A rubber lip hangs just above the floor behind a robot's sweeping roller. We need the piece that holds it against the roller's guard. Sizes in mm from the robot's centre, y forward, z up from the floor.

The guard's underside is at z 8. Four bosses, 4.4 across, stand down from it to z 7.15 at x -59, -19, 25 and 65, all at y -62.5, with holes for ST2.2 screws. The lip's flat root is 1 thick and lies round the bosses, from x -70 to 74 and y -65.2 to -56.4. Ahead of that its blade slopes toward the floor and must bend freely.

Fingertips reach two guard latches from behind: keep 24 clear at x -39.5 and 45.5, rearward of y -63.5. The robot slides over door sills here, so nothing may catch or hang below z 5. Build rate: 50,000 a year.

The job is to hold a long strip of rubber against the guard with little height to spare. A flat ABS strip, 144 x 8.4 x 1.5 mm, covers the lip's root and stops 0.6 mm short of the bending blade.

It seats on the guard's four bosses, not on the rubber. They are 0.85 mm high and the lip is 1 mm thick, so the rubber is squeezed by 15% at the screws, however hard these are tightened. The screws stand up to 44 mm apart, and the thin strip bows between them. To keep up 15% there, rubber of about 3 MPa would press on it with 3.7 N per mm, which would bend it by several millimetres; so it gives way by the whole 0.15 mm of squeeze. Midway it keeps the rubber in place, but does not pinch it.

The underside is at z 5.65. Its edges are bevelled by 0.6 mm and the screw heads are sunk, so that a sill doesn't hook on them. The bevel runs round the notches too: left square, their edges would be 1.5 mm high and could catch when the robot backs off a sill. Two notches in the rear edge leave room for fingertips; 6.4 mm of width remains there.

Flat and without undercuts, it comes from a simple two-part mould.

CAD program (CadQuery, mm):

```python
"""Lip clamp. Its edges are bevelled and its screws sunk, so that it slides over a sill."""

import cadquery as cq

THIN = 1.5
SMALL_CLEAR = 2.4
GUARD_Z = 8
LIP_SCREWS = [(x, -62.5) for x in (-59, -19, 25, 65)]
CLAMP_Z = 7.15
LATCH_X = (-39.5, 45.5)
LATCH_NOTCH = (12.5, -63.4)


def countersinks(body, spots):
    """For ISO 7050 ST2.2 screws, whose heads lie flush."""
    # seen from below, y runs the other way
    return (
        body.faces("<Z").workplane(origin=(0, 0, 0))
        .pushPoints([(x, -y) for x, y in spots])
        .cskHole(SMALL_CLEAR, 2 * 2.2, 90)
    )


def latch_notches():
    """Room for a fingertip behind each latch of the guard, and for its tab in front."""
    half, front = LATCH_NOTCH
    return (
        cq.Workplane("XY")
        .pushPoints([(x, (front - 75) / 2) for x in LATCH_X])
        .rect(2 * half, front + 75)
        .extrude(GUARD_Z)
        .edges("|Z").fillet(1)
    )


LIP_X = (-70, 74)

plate = (
    cq.Workplane("XY", origin=(LIP_X[0], -65.4, CLAMP_Z - THIN))
    .box(LIP_X[1] - LIP_X[0], 65.4 - 57, THIN, centered=False)
    .edges("|Z").fillet(1)
    .cut(latch_notches())  # before the bevel, which so runs round the notches too
    .faces("<Z").edges().chamfer(0.6)
)

result = countersinks(plate, LIP_SCREWS)
```
